This plate is the left hull wall of a tracked robot and carries the track outside. Positions are (aft, up) from the drive axle, in mm.
- Drive bearing 28 × 8 at (0, 0), inboard face 2 from hull inside; housing M4 ×3, radius 21, first aft.
- Tail bearing housing: spigot 32 × 3.5 at (349, 41); M4 ×3, radius 22, first up.
- Idler pin 8 at (250, 0), sliding ±3.
- M4: track spacers (64/125/186, −27), (95/155, 18); tensioner (197, ±8); bulkhead (29, ±6.5); worm housing and handle strap (315.5, 81.6 ± 12); worm housing (374, 81.6 ± 9.5).
- Dowels 4: (29, ±14.5), (315.5/374, 81.6).
- M3: floor rail (50/140/215/275, −15.8); top plate (55/100/145, 51); rear cover (326, 12.5), (376, 58).
- Belt edge 5 from hull inside; belt radius 46; ground at −56.
- Edges: nose cover's front at −37 aft; from there a seam line, level with the axle, along the wall's inside to its front edge; top plate's underside 59.5 up; rear cover from 288 to 384.5 aft, its top 104 up, its underside 5.5 up behind 321 aft. Battery door's thumb screws, 12 wide at −3 up, reach 333 aft; the wall runs on under them as a skid.
- Worm housing and tail bearing pull 333 N in opposite directions, fore and aft.
- Wet sand. 100 a year.

Nearly everything here is a hole in one flat wall, so I cut it by laser from 4 mm 6061-T6 and then bore, drill and mill the fits. Four millimetres leaves 1 mm to the belt's edge. The tail bearing's 333 N presses on 32 × 3.5 mm, which is only 3 MPa.

The drive bearing sits in a recess 28 mm wide and 2 mm deep. The 24 mm hole behind it leaves a shoulder that stops the bearing inboard. The idler's slot is 2.7 mm deep and does not break through, so the hull stays closed there.

Screws that pass through are countersunk: from the outside for the hull's parts, from the inside for the track's spacers and tensioner. That keeps heads out of the belt's way. Only the worm housing's front pair has plain holes, because the handle strap lies over them.

The front edge follows the belt's 46 mm radius, and the lower edge stays 14 mm above the ground. The plate is anodised against the wet.

CAD program (build123d, mm):

```python
"""Left inner plate.

x runs left from the robot's middle, with the hull's inside at 49; y runs aft from the drive axle; z runs up from the ground, with the axle at 56.
"""

import math
from build123d import *

AXLE_Z, WHEELBASE = 56, 250
BELT_R = 46
BELT_T = 4
WHEEL_R = BELT_R - BELT_T
PLATE_X = 49
PLATE_T = 4
KEEL_Z = 14
TOE_SEAM, TOE_SEAM_W, TOE_SEAM_DEPTH = (-BELT_R - 1, -37), 1, 0.4  # the seam in each inner plate ahead of the nose is a groove
ROLLER_D = 30
ROLLER_Y = (64, 125, 186)
ROLLER_AXLES = [(y, AXLE_Z + ROLLER_D / 2 - WHEEL_R) for y in ROLLER_Y]
SPACERS = ROLLER_AXLES + [(y, AXLE_Z + 18) for y in (95, 155)]  # the upper two let a slack belt dip under the deck's skirt
BLOCK_Y = 197
TAKE_UP = 3
BLOCK_SCREWS = [(BLOCK_Y, AXLE_Z + dz) for dz in (-8, 8)]
WHEEL_BEARING = (12, 28, 8)
WHEEL_BOLT_R = 21
DRIVE_SUNK, DRIVE_SHOULDER = 2, (24, 1.5)  # the sprocket shaft's fixed bearing lies so deep in the inner plate, and its housing clamps it there
IDLER_PIN = 8
IDLER_SLOT_DEPTH = 2.7
PIN_PRESS = 0.02
DOWEL = (4, 10)
BULKHEAD_Y = 24
BULKHEAD_T = 10
BULKHEAD_SCREWS = (-6.5, 6.5)
BULKHEAD_DOWELS = (-14.5, 14.5)
WALL = 2.5
DECK_Z = 120
FLOOR_Z = 32
SHEET_T = 2
SILL_Z = FLOOR_Z + SHEET_T
BED_Z = SILL_Z + 1.2
RAIL = (8, 10)
RAIL_SCREWS = (50, 140, 215, 275)
RAIL_Z = BED_Z + RAIL[1] / 2
TOP_Z = DECK_Z - WALL
TOP_Y = 30
TOP_SCREW_Z = 107
TOP_SCREWS = (55, 100, 145)
BOX_Y, BOX_Z, BOX_R, BOX_CORNER, BACK_Y = 288, 160, 35.5, 14, 321
HEEL_Y, HEEL = 325, [(345, 46.5), (BACK_Y, 31.5)]  # the inner plates end in skids, which meet the ground at 29 degrees, and run on under and past the door's screws
BOX_SCREWS = [(376, 114), (326, 68.5)]
HANDLE_Y = 315.5
TAIL_Y = 349
TAIL_Z = 97
TAIL_BEARING = (15, 32, 9)
TAIL_BOLT_R = 22
TAIL_M = 1.5
TAIL_TEETH = 40
TAIL_WORM_D = 21
WORM_CASE_Y = 309
WORM_WALLS = (15, 61, 69)
WORM_FRONT_SCREWS, WORM_REAR_SCREWS = (-12, 12), (-9.5, 9.5)
READER_SCREWS = [(TAIL_Y - 37.6, TAIL_Z + dz) for dz in (-14, 14)]
CLEAR = {2: 2.4, 2.5: 2.9, 3: 3.4, 4: 4.5, 5: 5.5, 6: 6.6}
DOWN = (Align.CENTER, Align.CENTER, Align.MAX)
FLIP = Rot(180, 0, 0)


def sin(a):
    return math.sin(math.radians(a))


def cos(a):
    return math.cos(math.radians(a))


def circle_of(r, count, first=0, about=(0, 0)):
    return [(about[0] + r * cos(first + 360 * k / count), about[1] + r * sin(first + 360 * k / count)) for k in range(count)]


def lead_angle(module, worm_d):
    return math.degrees(math.asin(module / worm_d))


def pitch_radius(module, teeth, worm_d):
    return module * teeth / 2 / cos(lead_angle(module, worm_d))


WORM_Z = TAIL_Z + pitch_radius(TAIL_M, TAIL_TEETH, TAIL_WORM_D) + TAIL_WORM_D / 2
WHEEL_BOLTS = circle_of(WHEEL_BOLT_R, 3, 0, (0, AXLE_Z))
TAIL_BOLTS = circle_of(TAIL_BOLT_R, 3, 90, (TAIL_Y, TAIL_Z))
STRAP_SCREWS = [WORM_Z + dz for dz in WORM_FRONT_SCREWS]  # they go through the inner plates into the worm housing
WORM_CASE_DOWELS = [(HANDLE_Y, WORM_Z), (WORM_CASE_Y + sum(WORM_WALLS[1:]) / 2, WORM_Z)]
BAR_SCREWS = [(BULKHEAD_Y + BULKHEAD_T / 2, AXLE_Z + dz) for dz in BULKHEAD_SCREWS] + [(WORM_CASE_DOWELS[1][0], WORM_Z + dz) for dz in WORM_REAR_SCREWS]
BAR_DOWELS = [(BULKHEAD_Y + BULKHEAD_T / 2, AXLE_Z + dz) for dz in BULKHEAD_DOWELS]
SHEET_SCREWS = [(y, RAIL_Z) for y in RAIL_SCREWS] + [(y, TOP_SCREW_Z) for y in TOP_SCREWS]


def at(point, out, x=None):
    return Location(Plane(origin=point, z_dir=out, x_dir=x))


def side(s, x, y, z, turn=0):
    """A place on the left (s = 1) or right (s = -1) that looks outward."""
    return at((s * x, y, z), (s, 0, 0), (0, cos(turn), sin(turn)))


def holes(places, d, depth):
    with Locations(*places):
        Cylinder(d / 2, depth, align=DOWN, mode=Mode.SUBTRACT)


def countersunk(places, m, depth):
    """For ISO 10642 heads."""
    holes(places, CLEAR[m], depth)
    with Locations(*places):
        Cone(m / 2, 1.12 * m, 0.62 * m, align=DOWN, mode=Mode.SUBTRACT)


def across(sketch, half, edge=0, middle=0):
    """A side profile of (y, z) drawn out to both sides, with rounded edges."""
    with BuildPart() as body:
        extrude(Plane.YZ.offset(middle - half) * sketch, amount=2 * half, dir=(1, 0, 0))
        if edge:
            ends = body.faces().sort_by(Axis.X)
            fillet(ends[0].edges() + ends[-1].edges(), edge)
    return body.part


def near(vertices, *points):
    return [min(vertices, key=lambda v: math.hypot(v.X - x, v.Y - y)) for x, y in points]


blank = False
s = 1
blank = blank

rear, under_z, toe = TAIL_Y + BOX_R, TAIL_Z - BOX_R, (-math.sqrt(BELT_R**2 - (AXLE_Z - KEEL_Z) ** 2), KEEL_Z)
instep, keel_end = (WHEELBASE + 36, HEEL[1][1]), (WHEELBASE + 12, KEEL_Z)
corners = {(rear, BOX_Z): BOX_CORNER, (rear, under_z): BOX_R, (HEEL_Y, HEEL[0][1]): 1.5, HEEL[0]: 1.5, HEEL[1]: 3, instep: 12, keel_end: 25, toe: 25}
with BuildSketch() as outline:
    with BuildLine():
        RadiusArc(toe, (0, AXLE_Z + BELT_R), BELT_R)
        Polyline((0, AXLE_Z + BELT_R), (TOP_Y, AXLE_Z + BELT_R), (TOP_Y, TOP_Z - SHEET_T), (BOX_Y, TOP_Z - SHEET_T), (BOX_Y, BOX_Z), (rear, BOX_Z), (rear, under_z), (HEEL_Y, under_z), (HEEL_Y, HEEL[0][1]), *HEEL, instep, keel_end, toe)
    make_face()
    for corner, r in corners.items():
        fillet(near(outline.vertices(), corner), r)

def outside(points):
    return [side(s, PLATE_X + PLATE_T, y, z) for y, z in points]

with BuildPart() as plate:
    add(across(outline.sketch, PLATE_T / 2, middle=s * (PLATE_X + PLATE_T / 2)))
    holes(outside([(0, AXLE_Z)]), DRIVE_SHOULDER[0], PLATE_T)
    holes(outside([(0, AXLE_Z)]), WHEEL_BEARING[1], DRIVE_SUNK)
    holes(outside([(TAIL_Y, TAIL_Z)]), TAIL_BEARING[1], PLATE_T)
    holes(outside(WHEEL_BOLTS + TAIL_BOLTS), 4, PLATE_T)
    holes(outside([(HANDLE_Y, z) for z in STRAP_SCREWS]), CLEAR[4], PLATE_T)
    holes(outside(BAR_DOWELS + WORM_CASE_DOWELS), DOWEL[0] + PIN_PRESS, PLATE_T)
    countersunk(outside(BAR_SCREWS), 4, PLATE_T)
    countersunk(outside(SHEET_SCREWS + BOX_SCREWS), 3, PLATE_T)
    countersunk([side(s, PLATE_X, y, z) * FLIP for y, z in SPACERS + BLOCK_SCREWS], 4, PLATE_T)
    with BuildSketch(Plane(outside([(WHEELBASE, AXLE_Z)])[0])):  # the idler's axle slides here
        SlotCenterToCenter(2 * TAKE_UP, IDLER_PIN)
    extrude(amount=-IDLER_SLOT_DEPTH, mode=Mode.SUBTRACT)
    if not blank:
        with BuildSketch(Plane(side(s, PLATE_X, sum(TOE_SEAM) / 2, AXLE_Z))):
            SlotCenterToCenter(TOE_SEAM[1] - TOE_SEAM[0], TOE_SEAM_W)
        extrude(amount=TOE_SEAM_DEPTH, mode=Mode.SUBTRACT)
    if s < 0:
        holes(outside(READER_SCREWS), 3, PLATE_T)

result = plate.part
```
